- This piece closes the underside of a sheet-steel operator console, so that fingers and dropped screws stay away from the wiring.
- Datum: the front face, underside and centreline of the machine base behind it.
- The console's wall leaves a space 617 mm wide and 88.5 mm deep ahead of the base, with inner front corners of 25 mm radius. The floor lies flush with the wall's lower edge.
- A touchscreen sits in the sloping panel above. Its two lower M3 screws are 73 mm either side of the centreline, 85 mm ahead and 35 mm up. Their axes run down and back at 45°, and a technician must reach them with a key once the console is closed.
- The machine stands on a bench on four feet 20 mm high, the front pair 48 mm behind the base's front face.
- Load: its own weight and stray hands. Dry indoor use.
- Yearly need: 200.

A flat sheet does this job. I use 1.5 mm DC01, which welds to the steel wall, and cut it by laser with no bends.

The outline fills the wall's inside, 617 mm wide with 25 mm front corners. It stops 0.5 mm short of the base, so that the floor cannot hold the console off the base's front face.

The screen's lower screws decide the only openings. From 35 mm up, a line at 45° comes back 35 mm before it reaches the underside, so it leaves 85 − 35 = 50 mm ahead of the base. Two slots lie there, 73 mm either side of the middle.

A round key crosses the sheet at a slant and needs more length than width. Each slot is 9 mm wide and 16 mm long from front to rear. An 8 mm shank needs 8 × 1.41 + 1.5 = 12.8 mm, so it passes with a little room to find the screw.

The bench limits the key more than the slot does. Under the floor there are 20 × 1.41 = 28 mm along the key's line, and the key must be longer than 35 × 1.41 = 49 mm to reach the screw. A straight key therefore goes in only when the machine has been drawn forward until the console hangs over the bench's edge, with all four feet still on the bench.

The model, in CadQuery:

```python
"""Console floor. The origin is on the centreline, 418 mm behind the base's front face and 106 mm above its underside; -Y is ahead, +Z is up."""

import math
import cadquery as cq

BASE_H = 106
BASE_HALF = 310
BASE_FRONT = -418
SHEET = 1.5
CONSOLE_KNEE, CONSOLE_FRONT, CONSOLE_SLOPE, CONSOLE_R = -432, -508, 45, 26.5
KEY_WAY = (16, 9)
SCREEN_ROW = 57
SCREEN_HOLES = (146, 87)
BOTH = (-1, 1)

slope = math.radians(CONSOLE_SLOPE)
down = SCREEN_ROW + SCREEN_HOLES[1] / 2
lowest_y = CONSOLE_KNEE - down * math.cos(slope)
lowest_z = -down * math.sin(slope)
key_y = lowest_y + (lowest_z + BASE_H) * math.tan(slope)

y0, y1 = CONSOLE_FRONT + SHEET, BASE_FRONT - 0.5

floor = (
    cq.Workplane("XY", origin=(0, 0, -BASE_H))
    .moveTo(0, (y0 + y1) / 2)
    .rect(2 * (BASE_HALF - SHEET), y1 - y0)
    .extrude(SHEET)
    .edges("|Z")
    .edges("<Y")
    .fillet(CONSOLE_R - SHEET)
    # ways for a key to the screen's lower screws
    .pushPoints([(s * SCREEN_HOLES[0] / 2, key_y) for s in BOTH])
    .slot2D(*KEY_WAY, angle=90)
    .cutBlind(SHEET)
)

result = floor
```
